Inside a 24 V AC valve plug, this insulator carries three contacts and their wire terminals. Datum: the shell's rim, on the M3 centre screw's axis.

Shell: rebate 31 x 22 mm, 3 mm high; above it 30 x 21 mm, narrowing 0.5° a side. Each long wall has a window 6.4 mm wide, from 1.2 to 3.0 mm up, for fastening. The screw's well ends 27 mm up; tightening at 0.2 Nm pulls about 330 N, which the shell must not take alone. Wires come from the -x end.

Blades, 6.3 x 0.8 mm, reach 10.5 mm up: two at x = 6, y = ±5.5, wide in x; one at x = -8, y = 0, wide in y.

Contacts: a 4 x 0.76 mm barbed shank in the blade's middle, its fork reaching 12.6 mm below a 6.5 mm wide tab. The tab ends 7.5 mm from the shank's middle; its M3 collar, 3.76 mm across, is at 4.25 mm. There an M3 x 5 screw clamps the wire under a plate 6.5 mm square and 0.8 mm thick. Fitters must be able to remove the holder. 30,000 a year.

It holds live terminals, so the material is flame-retardant nylon; unfilled, it lets the contacts' barbs cut in. It is moulded in two halves, parted under the snap barbs.

A 30.8 x 21.8 x 3 mm base fits the rebate. Barbs 0.5 mm high snap into the windows, and slots below them let a screwdriver free the shell.

Three towers carry the tabs 15 mm up, so the forks end 2.4 mm above the underside and the blades stay 4.5 mm below the tabs. A bevelled slot of 6.7 x 1.3 mm guides each blade. The roof's slot is 0.70 mm wide for the 0.76 mm shank, which therefore presses in. Walls 4.5 mm high on three sides of each terminal keep its plate from turning and its strands in place.

A hollow post, 27 mm high, carries the screw's pull from the well to the base. At its top, the thinnest place, 330 N on 17 mm² is 19 MPa.

A 2 mm rib ties the post to the tower at x = -8 and ends inside the post. If it ran on to x = 4.2 mm between the two towers at x = 6, which stand 2.1 mm apart, it would leave a slit beside each tower 16.5 mm deep, 0.05 mm wide at the foot and 0.34 mm at the top, too thin for a fin of mould steel. Without it, the fin between these towers is 2.1 mm thick at its thinnest.

CAD program (build123d, mm):

```python
"""Contact holder."""

import math
from build123d import *

DRAFT = 1
BORE_DRAFT = 0.5
WALL = 2
EDGE = 0.5
BELOW = (0, 0, -1)
ABOVE = (0, 0, 1)
BLADE_W = 6.3
BLADE_T = 0.8
POLES, EARTH = [(6, -5.5), (6, 5.5)], (-8, 0)
BLADES = [Pos(*p) for p in POLES] + [Pos(*EARTH) * Rot(0, 0, 90)]
PLUG_H = 35
SCREW_WELL_L = 6
CENTRE_HOLE = 3.4
HOLDER_L, HOLDER_W, HOLDER_T, BARB_W, BARB_H, BARB_Z, BARB_PLAY = 30.8, 21.8, 3, 6, 0.5, 1.2, 0.2
TOWER_H, TOWER_WALL, BARRIER_H, CELL_L, CELL_W, POST_D = 15, 1.1, 4.5, 2.6, 5.7, 6.4
GUIDE_L, GUIDE_W, GUIDE_LEAD = BLADE_W + 0.4, BLADE_T + 0.5, 0.6  # a slot leads each blade to its fork
CONTACT_T, CONTACT_W, CONTACT_BEND, TAB_END, CLAMP_X = 0.76, 6.5, 0.8, 7.5, 4.25
FORK_X = -CONTACT_T / 2  # the fork grips the middle of its blade
FORK_W = 4
FORK_ROOT = 2.6
CLAMP_D = 3
CLAMP_L = 5
PLATE_T = 0.8
CONTACT_GRIP = 0.06
CONTACT_PLAY = 0.2


def lean(length, angle=DRAFT):
    return length * math.tan(math.radians(angle))


def revolved(*points):
    """The solid of an outline of (radius, z), turned about z."""
    with BuildPart() as solid:
        with BuildSketch(Plane.XZ):
            Polygon(*points, align=None)
        revolve(axis=Axis.Z)
    return solid.part


def pin(at, way, d, length, draft=0, point=False):
    """The room that a core pin, a flat drill or a pointed drill leaves."""
    tip = length + point * lean(d / 2, 31)
    return Plane(at, z_dir=way) * revolved((0, 0), (d / 2, 0), (d / 2 - lean(length, draft), length), (0, tip))


back, front, room = -GUIDE_L / 2 - TOWER_WALL, TAB_END + CONTACT_PLAY / 2, CONTACT_W + CONTACT_PLAY
with BuildPart() as holder:
    with BuildSketch():
        RectangleRounded(HOLDER_L, HOLDER_W, 1)
    extrude(amount=HOLDER_T)
    with BuildSketch(Plane.YZ):
        Polygon((HOLDER_W / 2, BARB_Z + BARB_PLAY), (HOLDER_W / 2 + BARB_H, BARB_Z + BARB_PLAY), (HOLDER_W / 2 + BARB_H, BARB_Z + EDGE),
                (HOLDER_W / 2, HOLDER_T), align=None)
        mirror(about=Plane.YZ)
    extrude(amount=BARB_W / 2, both=True)
    # a screwdriver in these slots lifts the shell's wall off the barbs
    with GridLocations(0, HOLDER_W, 1, 2):
        Box(BARB_W - WALL, WALL, 2 * (BARB_Z + BARB_PLAY), mode=Mode.SUBTRACT)
    with BuildSketch(Plane.XY.offset(HOLDER_T)):
        with Locations(*[place * Pos(back, 0) for place in BLADES]):
            RectangleRounded(front + TOWER_WALL - back, room + 2 * TOWER_WALL, 1, align=(Align.MIN, Align.CENTER))
        # a rib ties the post to the earth's tower; past the post it would leave slits too thin to mould
        Rectangle((POST_D + WALL) / 2, WALL, align=(Align.MAX, Align.CENTER))
    extrude(amount=TOWER_H + BARRIER_H - HOLDER_T, taper=BORE_DRAFT)
    # walls on three sides of each terminal keep its plate from turning and the strands under it
    with BuildSketch(Plane.XY.offset(TOWER_H)):
        with Locations(*[place * Pos(front, 0) for place in BLADES]):
            Rectangle(front - back, room, align=(Align.MAX, Align.CENTER))
    extrude(amount=BARRIER_H, taper=-BORE_DRAFT, mode=Mode.SUBTRACT)
    # a hollow post carries the centre screw's pull from the shell down to the base
    post = PLUG_H - WALL - SCREW_WELL_L
    add(pin((0, 0, 0), ABOVE, POST_D, post, BORE_DRAFT))
    for way in (ABOVE, BELOW):
        add(pin((0, 0, post / 2), way, CENTRE_HOLE, post / 2, -BORE_DRAFT), mode=Mode.SUBTRACT)
    with BuildSketch():
        with Locations(*BLADES):
            Rectangle(CELL_L, CELL_W)
            Rectangle(GUIDE_L, GUIDE_W)
            with Locations((TAB_END - CELL_L / 2, 0)):  # cored under the terminal
                Rectangle(CELL_L, CELL_W)
    extrude(amount=TOWER_H - FORK_ROOT, taper=BORE_DRAFT, mode=Mode.SUBTRACT)
    with BuildSketch():
        with Locations(*BLADES):
            Rectangle(GUIDE_L + 2 * GUIDE_LEAD, GUIDE_W + 2 * GUIDE_LEAD)
    extrude(amount=2 * GUIDE_LEAD, taper=30, mode=Mode.SUBTRACT)
    # a contact's barbed shank bites into each roof, which keys its collar and clears its bend
    with Locations(*[place * Pos(0, 0, TOWER_H) for place in BLADES]):
        with Locations((FORK_X + CONTACT_T / 2, 0)):
            Box(CONTACT_T - CONTACT_GRIP, FORK_W, 3 * FORK_ROOT, mode=Mode.SUBTRACT)
            Box(CONTACT_T + 2 * CONTACT_BEND, room, 2 * CONTACT_BEND + EDGE, mode=Mode.SUBTRACT)
        with Locations((CLAMP_X, 0)):
            Hole((CLAMP_D + CONTACT_T + CONTACT_PLAY) / 2, CLAMP_L - PLATE_T)

result = holder.part
```
